- Turns a tricycle's front wheel directly from the pedals; it is also the wheel's axle.
- Datum: the wheel's centre, with x along the axle.
- Wheel: two thin steel hub caps with 12.2 mm holes, at x = ±32, to be fixed to it.
- Bearings: 12.3 mm bore, from x = 41 to 55 on each side. Their one-piece housings, 20 mm bore and 12 mm long, must be threaded on from the end.
- Fork bolts reach x = 57; leave 12 mm for a finger.
- Pedals: 12.4 mm bore, 86 mm long, centred at x = ±139, opposite each other. Leave 4 mm of straight rod inside each and 4 mm outside for stops.
- Pedal stroke for children of seven to ten: 160 to 200 mm.
- Load: 250 N at a pedal's outer edge, x = 178.
- 20,000 a year, outdoors.

Axle, arms and pedal spindles can all be one bent rod, which leaves no joint to work loose. The bores set it at 12 mm; I choose S355, which bends and welds well.

The throw is 90 mm, for a stroke of 180 mm. The arms stand at x = ±76, so their inner faces clear the fork bolts by 13 mm. The bends have a 15 mm centre-line radius, small enough to leave straight journals and spindles, and gentle enough for the housings to pass. Each spindle runs straight from x = 91 to 187, which takes the pedal and both stops. The ends are chamfered 0.5 mm.

The worst section is at the bearing's outer face: 250 × 123 = 31 Nm of bending and 22.5 Nm of twist, together 215 MPa of 355. A heavy child standing on one pedal's edge could still bend it.

The part in CadQuery (millimetres):

```python
"""Crank."""

import cadquery as cq

ROD_D = 12
THROW = 90
CRANK_KNEE = 76
CRANK_END = 187
CRANK_BEND = 15


def route(corners, radius):
    """The centre line of a rod or tube through its corners."""
    return cq.Wire.makePolygon([cq.Vector(x, y, 0) for x, y in corners]).fillet(radius)


def crank_path():
    half = [(CRANK_END, THROW), (CRANK_KNEE, THROW), (CRANK_KNEE, 0)]
    return route(half + [(-x, -y) for x, y in reversed(half)], CRANK_BEND)


crank = (
    cq.Workplane("YZ", origin=(CRANK_END, THROW, 0))
    .circle(ROD_D / 2)
    .sweep(cq.Workplane(obj=crank_path()))
    .faces("%PLANE")
    .edges()
    .chamfer(0.5)
)

result = crank
```
